- Joins a table's outer rim to the hidden frame ring inside it, across a slot that must stay open for rain between the lugs.
- Datum: the table's axis and the frame ring's flat underside.
- The frame ring is 12 mm wide, with its outer face at 371 mm radius.
- The rim's inner wall stands at 375 mm radius and runs from 7.3 mm below the datum to 24.7 mm above it.
- Both rings are rolled and welded, so the slot can be 2 mm wider or narrower. Nothing may be filed to fit.
- Load on one lug: at worst 196 N, pressing on the rim's outer edge at 400 mm radius.
- It should not show below the rim.
- Outdoors; the steel frame and rim are painted as a whole once joined.
- Eight per table: 80,000 a year.

The varying slot rules out a piece of fixed reach between two faces. This one is a flat tab that slides under the frame ring until it meets the rim, and is welded there to both. At 13 mm long it laps the ring by about 9 mm at the nominal slot, so it can move 2 mm either way and still have a good lap.

It is mild steel, 20 mm wide and 3 mm thick. The load acts 29 mm beyond the frame ring, so a tab that takes it alone sees 196 x 29 / 30 mm³ = 189 MPa. At 2 mm thick that would be 426 MPa, past the steel's 235 MPa yield. It also stays 4.3 mm above the rim's lower edge, out of sight.

At 80,000 a year it is blanked from strip. The corners have a 1.5 mm radius, and tumbling takes off the burr so that paint covers the edges.

CAD program (FreeCAD, mm):

```python
"""Rim lug.

x = 0 is its inner end, 362 mm from the table's axis at the nominal slot, and x points to the rim.
z = 0 is its underside, 3 mm below the frame ring's underside.
"""

import FreeCAD as App
import Part
from FreeCAD import Vector

LUG_L, LUG_W, LUG_T = 13, 20, 3  # a lug slides on the frame ring until it meets the rim: it takes up 2 mm either way
LUG_CORNER = 1.5

lug = Part.makeBox(LUG_L, LUG_W, LUG_T, Vector(0, -LUG_W / 2, 0))
upright = [e for e in lug.Edges if abs(e.tangentAt(e.FirstParameter).z) > 0.99]
result = lug.makeFillet(LUG_CORNER, upright)

Part.show(result)
```
